Doses of 1 to 5 mm, in 1 mm steps, are counted on this part of a repeater pipette. A pawl pushes it down with up to 56 N, 500,000 times. Heights are from its fixing screw (2.2 mm) with the slide down; depths are from the face the pawl works on.

- A block holds the lower end in a slot 5 mm wide, from 4.5 mm below the screw to 4 mm above.
- A guide from 55 to 62 mm is 5.3 mm wide. Its lips bear 1.35 mm deep and leave 3.9 mm between them.
- Beds support the back at 5.1 mm depth.
- Every stroke ends with the pawl's edge at 62.7 mm. The last dose ends with the slide at least 2.3 mm up.
- A steel mask lies 0.15 mm in front. For dose n its lower edge is n + 0.9 mm above the stroke's end, and a 45° ramp starts 13.5 mm above that edge. With less than a dose left, the rack must lift the mask by 1 mm. Above the ramp there is 1.45 mm of room.

Travel is 51 mm, at 4 to 40 °C. Quantity: 20,000 a year.

With teeth at 1 mm pitch every dose after the first is a whole number of teeth, provided the thumb completes the stroke. Their driving faces stand square to the stroke, 0.5 mm deep and 3.2 mm wide. The load on one is 56 / (3.2 × 0.5) = 35 MPa, on an edge that must last 500,000 doses, so I choose 420 stainless, hardened to about 50 HRC.

Milling 57 gaps into 20,000 racks a year would be slow. Metal injection moulding forms teeth, shoulders and nose together. The section stays near 5 × 5 mm, and the plain back is flat to sinter on.

One driving face lies 60.4 mm above the screw, which is 62.7 − 2.3 mm, so the last dose ends where it should. The gaps cover 57 mm: the 51 mm of travel and the length over which the pawl skips back.

Shoulders 1.5 mm behind the crests run on the guide's lips and keep them off the teeth.

The nose at the top stands 1.2 mm proud. It lifts the mask by 1.2 − 0.15 = 1.05 mm and passes within the 1.45 mm of room.

CAD program (CadQuery, mm):

```python
"""Rack, drawn with the slide down and Z up.

The brief's heights start at the fixing screw, Z = 43.5; its depths start at the toothed face, X = -3.1, and run towards -X.
The tongue is the brief's steel mask.
"""

from math import radians, sin, tan
import cadquery as cq

LENGTH = 200
DRAFT = 0.75
SLOPE = tan(radians(DRAFT))
SETTINGS = 5
PIVOT_Z = 127
SWING = 15
PAWL_PIN_R = 27.5
PITCH, TOOTH_H, TRAVEL = 1, 0.5, 51
RESERVE = 2.3  # the last dose ends so far above the lower stop, clear of the slide's detent
RACK_X, RACK_W, RACK_Z, NOSE_H = -3.1, 5, 39, 1.2
TOOTH_W, REBATE = 3.2, 1.5  # the rack is guided on the shoulders beside its teeth
PAWL_TIP = (-5.8, -17.2)
TONGUE_FLAT = 13
PAWL_RISE = PAWL_PIN_R * sin(radians(SWING / 2))
END_Z = PIVOT_Z - PAWL_RISE + PAWL_TIP[1]  # where every stroke ends
RACK_TOP = END_Z + TONGUE_FLAT + 3.65 - RESERVE  # the nose reaches the tongue's ramp as the last dose begins
BLOCK_TOP = 47.5
FILL_SCREW_Z = 43.5


def wedge(width, widest, back, front):
    """A tall prism that gives side faces their draft: it narrows both ways from x = widest."""
    side = [(x, width / 2 - SLOPE * abs(x - widest)) for x in sorted({back, widest, front})]
    return (
        cq.Workplane("XY")
        .polyline([(x, -y) for x, y in side] + side[::-1])
        .close()
        .extrude(1.1 * LENGTH, both=True)
    )


first, root = END_Z - TRAVEL - RESERVE % PITCH - 0.05, RACK_X - TOOTH_H
teeth = [(x, first + (k + z) * PITCH) for k in range(TRAVEL // PITCH + SETTINGS + 1) for x, z in ((RACK_X, 0), (root, 0), (root, 0.15), (RACK_X, 0.9))]
nose = [(RACK_X, RACK_TOP - 1.9), (RACK_X + NOSE_H, RACK_TOP - 1.5), (RACK_X + NOSE_H, RACK_TOP - 0.1)]  # lifts the tongue when less than a dose is left
profile = [(RACK_X - RACK_W, RACK_Z), (RACK_X, RACK_Z + RACK_W * SLOPE), *teeth, *nose, (RACK_X - RACK_W, RACK_TOP)]

shoulder = (
    cq.Workplane("YZ", origin=(RACK_X - REBATE, 0, 0))
    .center(TOOTH_W / 2 + 1, BLOCK_TOP - 0.5 + RACK_TOP / 2)
    .rect(2, RACK_TOP)
    .workplane(offset=RACK_W)
    .rect(2 + 2 * RACK_W * SLOPE, RACK_TOP + 2 * RACK_W * SLOPE)
    .loft(ruled=True)
)
fill_screw = (
    cq.Workplane("YZ", origin=(RACK_X, 0, FILL_SCREW_Z))
    .circle(1.15)
    .extrude(1.5 * RACK_W, both=True)
)

result = (
    cq.Workplane("XZ")
    .polyline(profile)
    .close()
    .extrude(RACK_W, both=True)
    .intersect(wedge(RACK_W, RACK_X - RACK_W, -10, 0))
    .cut(shoulder)
    .cut(shoulder.mirror("XZ"))
    .cut(fill_screw)
)
```
